The post stands at the front of a welding carriage. It carries a height-adjustable riser with an overarm, and one torch slide.

Datum: z = 0 at the body's top; x = 0 is the plane the riser slides on, x pointing away from the web; y = 0 is the column's middle.

- Body: front face at y = 15, M5 threads at x = 6, z = -45, -75 and -105.
- Torch slide: flat side on x = 25, M5 threads at y = -4, z = -46 and -93.
- Riser: 30 mm wide, with a central tongue 11.9 mm wide and 2.8 mm high. Its M6 clamping stud moves from z = 78 to 128; the stud's nut, 10 mm across flats, must follow without turning.
- The overarm's head comes down to z = 150.
- A tether eye, M4, at x = 25, z = 143.

The overarm bends the post toward the web with up to 25 N m. Hands touch it. 300 a year.

Three neighbours meet on three different faces, so I mill the post from one 6061 block and keep those faces true to each other. Tumbling rounds the edges for the hand before anodising.

Above the body it is a 25 x 30 mm bar, 149 mm high, ending 1 mm below the lowered head. The face toward the riser has a groove 12 mm wide and 3 mm deep for its tongue. A 6.6 mm slot passes the stud, and a 10.3 mm track cut from behind holds the nut by its flats. The nut pulls on 9 mm of metal.

Below, the post becomes an L. An 8 mm foot lies on the body's front with three countersunk M5 screws; over their 60 mm spread, 25 N m puts about 420 N on each outer one. A 9 mm flange carries the torch slide, whose screws go in from the open side of the L.

CAD program (build123d, mm):

```python
"""Column post."""

from collections import namedtuple
from math import radians, tan
from build123d import *

X = Vector(1, 0, 0)
Y = Vector(0, 1, 0)
PITCH = {3: 0.5, 4: 0.7, 5: 0.8, 6: 1, 8: 1.25, 10: 1.5, 12: 1.75}
TAP_DRILL = {3: 2.5, 4: 3.3, 5: 4.2, 6: 5, 8: 6.8, 12: 10.2}
CLEARANCE = {3: 3.4, 4: 4.5, 5: 5.5, 6: 6.6, 8: 9}
SUNK_HEAD = 2.24  # ISO 10642, times the diameter
DRILL_POINT = 118
BODY_Z, BODY_H = 60, 150
COLUMN_W = 30
COLUMN_TRAVEL = 50
POST_T, POST_H, POST_DROP, POST_FLANGE, POST_FOOT, POST_TOE = 25, 149, 113, 9, 8, 3
POST_SCREWS = [(6, z) for z in (-45, -75, -105)]
TONGUE_W, TONGUE_H = 12, 3
RISER_LEVER_Z = 78
EYE_Z = 143
POST_SLOT, RISER_NUT_X, NUT_TRACK = (RISER_LEVER_Z + 0.2, RISER_LEVER_Z + COLUMN_TRAVEL - 0.2), 12, 10.3
SLIDE_T = 28
LIFT_SIDE_SCREWS = [(-17, z) for z in (20, 67)]
NEAR_LIFT_Z = 97
Bore = namedtuple("Bore", "kind at normal d depth through head head_depth")
HOLE_TABLE = []


def facing(point, normal):
    return Plane(origin=Vector(point), z_dir=normal).location


def revolved(profile):
    """The solid that a closed list of (radius, z) sweeps about z."""
    return Solid.revolve(Face(Wire.make_polygon([(r, 0, z) for r, z in profile])), 360, Axis.Z)


def block(x, y, z, mode=Mode.ADD):
    """A box between two values on each axis."""
    with Locations((sum(x) / 2, sum(y) / 2, sum(z) / 2)):
        Box(abs(x[1] - x[0]), abs(y[1] - y[0]), abs(z[1] - z[0]), mode=mode)


def both(size):
    return -size / 2, size / 2


def sink(kind, points, normal, d, depth, through, profile, head=0, head_depth=0):
    """Cuts a hole of (radius, depth) steps at each point, and enters it in the hole table."""
    with Locations(*[facing(p, normal) for p in points]):
        add(revolved([(0, 0), *[(r, -z) for r, z in profile], *([(0, -profile[-1][1])] if profile[-1][0] else [])]), mode=Mode.SUBTRACT)
    HOLE_TABLE.extend(Bore(kind, Vector(p), normal, d, depth, through, head, head_depth) for p in points)


def drilled(points, normal, d, depth):
    sink("drill", points, normal, d, depth, True, [(d / 2, 0), (d / 2, depth)])


def tapped(points, normal, d, depth, through=False):
    core, floor = TAP_DRILL[d] / 2, depth + 2 * PITCH[d]
    end = [] if through else [(core, depth), (core, floor), (0, floor + core / tan(radians(DRILL_POINT / 2)))]
    sink("tap", points, normal, d, depth, through, [(d / 2, 0), (d / 2, depth), *end])


def countersunk(points, normal, size, depth):
    head, d = SUNK_HEAD * size, CLEARANCE[size]
    sink("countersink", points, normal, d, depth, True, [(head / 2, 0), (d / 2, (head - d) / 2), (d / 2, depth)], head)


COLUMN_Y = both(COLUMN_W)
POST_SIDE_SCREWS = [(y + SLIDE_T - COLUMN_W / 2, NEAR_LIFT_Z + z - BODY_Z - BODY_H) for y, z in LIFT_SIDE_SCREWS]

flange, foot = POST_T - POST_FLANGE, COLUMN_Y[1] - POST_FOOT
with BuildPart() as part:
    with BuildSketch(Plane.XZ) as outline:
        Polygon((0, 0), (flange, 0), (flange, -POST_DROP), (POST_T, -POST_DROP), (POST_T, POST_H), (0, POST_H), align=None)
        fillet(outline.vertices().sort_by_distance((flange, 0, 0))[0], 4.5)
    extrude(amount=COLUMN_W / 2, both=True)
    block((-POST_TOE, flange), (foot, COLUMN_Y[1]), (-POST_DROP, 0))
    block((-POST_TOE, TONGUE_H), both(TONGUE_W), (0, POST_H), Mode.SUBTRACT)
    countersunk([(x, foot, z) for x, z in POST_SCREWS], -Y, 5, POST_FOOT)
    drilled([(POST_T, y, z) for y, z in POST_SIDE_SCREWS], X, CLEARANCE[5], POST_FLANGE)
    for x, beyond, width in ((0, 0, CLEARANCE[6]), (RISER_NUT_X, 2, NUT_TRACK)):  # for the lever's stud and its nut
        with BuildSketch(Plane.YZ.offset(x)):
            SlotCenterPoint((0, sum(POST_SLOT) / 2), (0, POST_SLOT[1] + beyond), width)
        extrude(amount=POST_T, mode=Mode.SUBTRACT)
    tapped([(POST_T, 0, EYE_Z)], X, 4, 10)

result = part.part
```
